This part is the fixed jaw of a bench vise, and it guides the slide of the moving jaw. Heights are from the slide's running surface; x = 0 is where the jaws meet, rearward negative.

- Slide: 40 mm wide, 35 high, passing through with 0.3 mm of play each way.
- Base: a disc 110 mm across, centred at x = -33, with its top at height -5 and a raised strip 40.2 mm wide between this part's feet. The joint is permanent.
- Bench bolts at x = -33, 42.5 mm either side, with 16 mm washers.
- Jaw plate: 100 x 18 x 10 mm, face at x = 0, lower edge at 70. Two M5 screws, 60 mm apart at height 77.5, enter 6.4 mm.
- Loads: 10 kN rearward at height 79; the slide lifts with 6.3 kN at the rear.
- A flat behind the jaw for light hammering; blows must not crack it.
- Yearly need: 4,000.

Hammer blows and a permanent joint to the base point to weldable steel. I choose S355, drop forged at this volume, parted on the middle plane with 5 degrees of draft, then milled.

The tunnel is 40.3 mm wide and 35.3 high, and open below so that a cutter reaches all of it. The feet end 29 mm from the centreline. That gives soles nearly 9 mm wide and leaves 5.5 mm for a weld before the bolt washers; just above, the walls narrow to about 6.6 mm.

Above the tunnel the body narrows to a waist about 52 mm wide and 35 thick, then spreads to the full jaw. The load acts 29 mm above the waist: 290 N m, or about 30 MPa. The jaw's back slopes at 30 degrees, from 15 mm thick at the top.

The clamping force presses the plate against the seat behind it. The plate also rests on a ledge 6 mm deep, so its screws don't carry downward pushes on the work either. The hammering flat lies over 13 mm of solid roof.

The part in FreeCAD (millimetres):

```python
"""Body."""

import FreeCAD as App
import Part
from FreeCAD import Vector
from math import degrees, radians, sin, tan

JAW_W = 100
JAW_H = 83
PLATE_T = 10
LEDGE_H = 70
LEDGE_X = 4
FIX_D = 5
FIX_PITCH = 0.8
FIX_SPAN = 60
FIX_UP = 7.5
FIX_TAPPED = 9
FIX_DRILLED = 12
BASE_D = 110
BASE_X = -33
RUNWAY_T = 5
SLIDE_W = 40
SLIDE_H = 35
SLIDE_L = 236
SLIDE_PLAY = 0.3
ANVIL_H, ANVIL_X, ANVIL_STEP = 48.5, -58, 1
BACK_X, BACK_ANGLE, BACK_R = -25, 30, 4
FORGED_R = 2
BODY_DRAFT = 5
BODY_SIDE = [(-1.5, -9, 6), (-5, 41, 8), (-10, 50, 6), (0, 59, 8), (0, 87, 8),  # foot, throat, nose
             (-27.5, 87, 8), (-47.5, 52, 5), (-72, 52, 6), (-89.5, 41.5, 6), (-74.5, -9, 6)]  # back, anvil, tail
BODY_FRONT = [(29, -15), (29, 0.5, 3), (26.5, 4.5, 6),  # flared foot; the weld bead that ends its blend is not drawn
              (32, 40, 4), (24.5, 50.5, 3), (JAW_W / 2, 66, 3), (JAW_W / 2, 95)]  # shoulder, waist, wing
TUNNEL_W, TUNNEL_H = SLIDE_W + SLIDE_PLAY, SLIDE_H + SLIDE_PLAY
SADDLE_H = ANVIL_H - ANVIL_STEP
SADDLE_X = BACK_X - (JAW_H - SADDLE_H) * tan(radians(BACK_ANGLE))
FIX_Y = (-FIX_SPAN / 2, FIX_SPAN / 2)

X, Y, Z = Vector(1, 0, 0), Vector(0, 1, 0), Vector(0, 0, 1)


def outline(*corners, along, mirrored=False):
    """A face through corners (u, v) or (u, v, radius); mirrored adds the half at -u.

    u runs along the given axis, v along Z.
    """
    if mirrored:
        corners += tuple((-u, *rest) for u, *rest in reversed(corners))
    points = [along * u + Z * v for u, v, *_ in corners]
    bends = []
    for i, corner in enumerate(points):
        radius = corners[i][2] if len(corners[i]) == 3 else 0
        back = (points[i - 1] - corner).normalize()
        ahead = (points[(i + 1) % len(points)] - corner).normalize()
        half = back.getAngle(ahead) / 2
        run = radius / tan(half)
        middle = corner + (back + ahead).normalize() * (radius / sin(half) - radius)
        bends.append((radius, corner + back * run, middle, corner + ahead * run))
    edges = []
    for bend, following in zip(bends, bends[1:] + bends[:1]):
        radius, start, middle, end = bend
        if radius:
            edges.append(Part.Arc(start, middle, end).toShape())
        edges.append(Part.makeLine(end, following[1]))
    return Part.Face(Part.Wire(edges))


def drafted(face, depth, angle):
    """Solid from a face on XZ, narrowing along Y; its outline is smooth and counterclockwise in x, z."""
    inset = depth * tan(radians(angle))
    walls = []
    for edge in face.OuterWire.OrderedEdges:
        first, last = edge.FirstParameter, edge.LastParameter
        start = edge.valueAt(first)
        inward = edge.tangentAt(first).cross(Y)
        slant = Part.makeLine(start, start + inward * inset + Y * depth)
        if isinstance(edge.Curve, Part.Circle):
            walls.append(slant.revolve(edge.Curve.Center, edge.Curve.Axis, degrees(last - first)))
        else:
            walls.append(slant.extrude(edge.valueAt(last) - start))
    rim = [edge for wall in walls for edge in wall.Edges if edge.BoundBox.YMin > depth / 2]
    end = Part.Face(Part.Wire(rim))
    return Part.Solid(Part.Shell([face, *walls, end]))


def body_forging():
    """Parted on its middle plane, with stock under the feet and over anvil and jaw."""
    half = drafted(outline(*BODY_SIDE, along=X), JAW_W / 2 + 1, BODY_DRAFT)
    side = half.fuse(half.mirror(Vector(0, 0, 0), Y))
    front = outline(*BODY_FRONT, along=Y, mirrored=True).translated(X * -JAW_W).extrude(X * (2 * JAW_W))
    skins = side.Shells + front.Shells

    def where_profiles_meet(edge):
        """True for an edge that lies on the skins of both profiles."""
        middle = Part.Vertex(edge.valueAt((edge.FirstParameter + edge.LastParameter) / 2))
        return all(middle.distToShape(skin)[0] < 1e-3 for skin in skins)

    forging = side.common(front).removeSplitter()
    return forging.makeFillet(FORGED_R, [edge for edge in forging.Edges if where_profiles_meet(edge)])


# milled: feet, ledge, plate seat, top and back of the jaw, saddle, anvil
milled = outline(
    (0, -RUNWAY_T), (0, SADDLE_H), (-LEDGE_X, SADDLE_H), (-LEDGE_X, LEDGE_H), (-PLATE_T, LEDGE_H),
    (-PLATE_T, JAW_H), (BACK_X, JAW_H, BACK_R), (SADDLE_X, SADDLE_H), (ANVIL_X, SADDLE_H),
    (ANVIL_X, ANVIL_H), (-BASE_D, ANVIL_H), (-BASE_D, -RUNWAY_T),
    along=X,
).translated(Y * -JAW_W).extrude(Y * (2 * JAW_W))
tunnel = Part.makeBox(SLIDE_L, TUNNEL_W, 2 * TUNNEL_H, Vector(BASE_X - SLIDE_L / 2, -TUNNEL_W / 2, -TUNNEL_H))
body = body_forging().common(milled).cut(tunnel)

# two tapped holes in the plate seat
for y in FIX_Y:
    mouth = Vector(-PLATE_T, y, LEDGE_H + FIX_UP)
    drilled = Part.makeCylinder((FIX_D - FIX_PITCH) / 2, FIX_DRILLED, mouth, -X)
    tapped = Part.makeCylinder(FIX_D / 2, FIX_TAPPED, mouth, -X)
    body = body.cut(drilled.fuse(tapped))

result = body.removeSplitter()
Part.show(result)
```
